A reel gearbox on a survey boat hangs on the shaft that it drives, and needs a link to the reel's post so that it cannot turn with it. The gearbox has four M6 threads on a 75 mm circle, at 45° to the vertical, in the face toward the post. That face lies 8 mm outboard of the post, and a 24 mm shaft passes through its centre. The anchor is a shoulder screw 150 mm straight below the shaft: 8 mm across, with its 10 mm shoulder starting 1 mm off the post. Two M6 button heads, 10.5 mm across, stand 3.3 mm off the same face of the post, 71 mm below the shaft and 25 mm to either side of it. The shaft can wander slightly on its self-aligning bearing, and the link must not hold it. Torque is 40 N m either way. The build rate is 50 boats a year, one link each, outdoors on salt water.

The anchor sees 40 / 0.15 = 270 N, so a flat plate is enough. It is cut by laser from 4 mm 6061-T6, with no bend and no second operation.

The head is a ring of 45.5 mm radius, which leaves 8 mm outside the screw circle. Its 45.5 mm opening clears the shaft generously.

Below the head the arm tapers from about 38.5 mm to 29 mm at the anchor, following the bending moment. Where it meets the head, 270 × 109 = 29 N m gives about 30 MPa, which is low.

The anchor hole is a slot, 8.4 mm wide with 4 mm of travel along the arm. It resists turning but lets the gearbox rise and fall with the shaft. At 4 mm thick, the plate also has 3 mm free on each side along the shoulder. To let it use them toward the post, the taper starts only 21 mm to either side of the centre line at shaft height. The arm is then 36 mm wide at the two button heads and passes between them with 1.7 mm to spare on each side. With a taper from 30 mm it would be 46 mm wide there and overlap both, with only 0.7 mm between, and would rub on them when the shaft tilts by about half a degree.

The part in CadQuery (millimetres):

```python
"""Torque arm."""

from math import cos, radians, sin
import cadquery as cq

CLEAR = {3: 3.4, 4: 4.5, 5: 5.5, 6: 6.6, 8: 9, 12: 12.5}  # ISO 273, but closer for M12


def sind(a): return sin(radians(a))


def cosd(a): return cos(radians(a))


SHOULDER_D = 8
TORQUE_T = 4
TORQUE_L = 150
GEAR_PCD = 75


def around(radius, angles):
    return [(radius * cosd(a), radius * sind(a)) for a in angles]


DIAGONALS = (45, 135, 225, 315)
GEAR_SCREWS = around(GEAR_PCD / 2, DIAGONALS)

head = GEAR_PCD / 2 + 8
side = (
    cq.Workplane("XY")
    .polyline([(21, 0), (-21, 0), (-14, -TORQUE_L - 16), (14, -TORQUE_L - 16)])  # passes between two screw heads on the post
    .close()
    .extrude(TORQUE_T)
    .edges("|Z and <Y")
    .fillet(10)
)
arm = (
    cq.Workplane("XY")
    .circle(head)
    .extrude(TORQUE_T)
    .union(side)
    .faces(">Z")
    .workplane(origin=(0, 0, 0))
    .hole(head)
    .pushPoints(GEAR_SCREWS)
    .hole(CLEAR[6])
    .pushPoints([(0, -TORQUE_L)])
    .slot2D(4 + SHOULDER_D + 0.4, SHOULDER_D + 0.4, 90)
    .cutThruAll()
)

result = arm
```
